Four of these gears sit on a turning cup and join a sun to a fixed ring in the adjuster of a prosthetic elbow's lift spring, so 600 are needed a year. From the cup's face, hardened 3 mm pins stand up 5 mm on a 9 mm radius; the steel sun has 18 teeth of module 0.5 from 1.6 to 5.3 mm, the steel ring has 54 from 1 mm up, and a carrier disc at 5.3 mm closes the space. Each mesh carries up to 50 N, at the speed of a hand-turned dial, with grease put in once.

A sun of 18 teeth and a ring of 54 leave (54 − 18) / 2 = 18 teeth for the planet. It slides on a hardened pin with little grease, so it is phosphor bronze and needs no bush. Two meshes put 100 N on the pin; over about 4.6 mm of bore that is 100 / (3 × 4.6) = 7 MPa.

The blank is turned, reamed to 3.03 mm and hobbed. The teeth are 4.2 mm wide, from 1 to 5.2 mm, which covers all but the last 0.1 mm of the sun and leaves 0.1 mm under the carrier disc. A 5 mm foot, 0.9 mm high, carries the gear on the cup, so that the teeth stay at the ring's level and only a small face rubs. The bore is countersunk at the foot to find its pin.

CAD program (build123d, mm):

```python
"""Planet gear. Z points away from the cup, whose face is at Z = 8.5; the foot is drawn 0.1 clear of it."""

import functools
import math
from build123d import *

LEAD = 0.3
MODULE = 0.5
PLANET_TEETH = 18
BACKLASH = 0.05
PLANET_FACE = (9.5, 13.7)
PLANET_FOOT = 8.6


def polar(r, angle):
    return r * math.cos(math.radians(angle)), r * math.sin(math.radians(angle))


def at_station(z, points, flip=False):
    """Places on the face at that station, which looks along +Z, or along -Z if flipped."""
    return [Location((x, y, z), (180 * flip, 0, 0)) for x, y in points]


def stepped(start, *steps, bore=False, lead=LEAD):
    """The half section (radius, z) of a shaft or a bore from its steps (diameter, end), with a lead-in on each edge that stands out; a small step is a taper."""
    points, out = [], -1 if bore else 1
    for k, (d, end) in enumerate(steps):
        rises = [out * (d - steps[i][0]) / 2 if 0 <= i < len(steps) and steps[i][0] else 1 for i in (k - 1, k + 1)]
        (da, a), (db, b) = ((rise, 3 * rise) if 0 < rise < lead else [min(lead, max(rise, 0) / 2, (end - start) / 3)] * 2 for rise in rises)
        points += [(d / 2 - out * da, start)] * (0 < a == da) + [(d / 2, start + a), (d / 2, end - b)] + [(d / 2 - out * db, end)] * (0 < b == db)
        start = end
    return points


def turned(outside, inside=None):
    """The body of revolution about Z between two half sections."""
    inside = inside or [(0, outside[0][1]), (0, outside[-1][1])]
    with BuildPart() as blank:
        with BuildSketch(Plane.XZ):
            with BuildLine():
                Polyline(*outside, *reversed(inside), close=True)
            make_face()
        revolve(axis=Axis.Z)
    return blank.part


def tooth_points(teeth, tip, root, thicker):
    """For each involute tooth, its flanks as (root, pitch, tip) points: first the rising one, then the falling one."""
    pitch_r = MODULE * teeth / 2
    base_r = pitch_r * math.cos(math.radians(20))
    involute = lambda r: math.tan(a := math.acos(min(base_r / r, 1))) - a
    half = lambda r: math.degrees((math.pi * MODULE / 2 + thicker) / 2 / pitch_r + involute(pitch_r) - involute(r))
    radii = (pitch_r - root * MODULE, pitch_r, pitch_r + tip * MODULE)
    return [([polar(r, 360 * k / teeth - half(r)) for r in radii], [polar(r, 360 * k / teeth + half(r)) for r in radii[::-1]]) for k in range(teeth)]


@functools.cache
def gear_outline(teeth, tip=1, root=1.17, thicker=-BACKLASH):
    flanks = [flank for tooth in tooth_points(teeth, tip, root, thicker) for flank in tooth]
    with BuildSketch() as gear:
        with BuildLine():
            for flank, following in zip(flanks, flanks[1:] + flanks[:1]):
                ThreePointArc(*flank)
                Line(flank[-1], following[0])
        make_face()
    return gear.sketch


PLANET_TIP_D, PLANET_BORE = MODULE * (PLANET_TEETH + 2), 3.03
PLANET_OUTSIDE = stepped(PLANET_FOOT, (5, PLANET_FACE[0]), (PLANET_TIP_D, PLANET_FACE[1]), lead=0)

with BuildPart() as planet:
    extrude(Pos(Z=PLANET_FACE[0]) * gear_outline(PLANET_TEETH), PLANET_FACE[1] - PLANET_FACE[0])
    add(turned(PLANET_OUTSIDE[:2]))
    with Locations(*at_station(PLANET_FOOT, [(0, 0)], flip=True)):
        CounterSinkHole(PLANET_BORE / 2, PLANET_BORE / 2 + LEAD, 6, 90)

result = planet.part
```
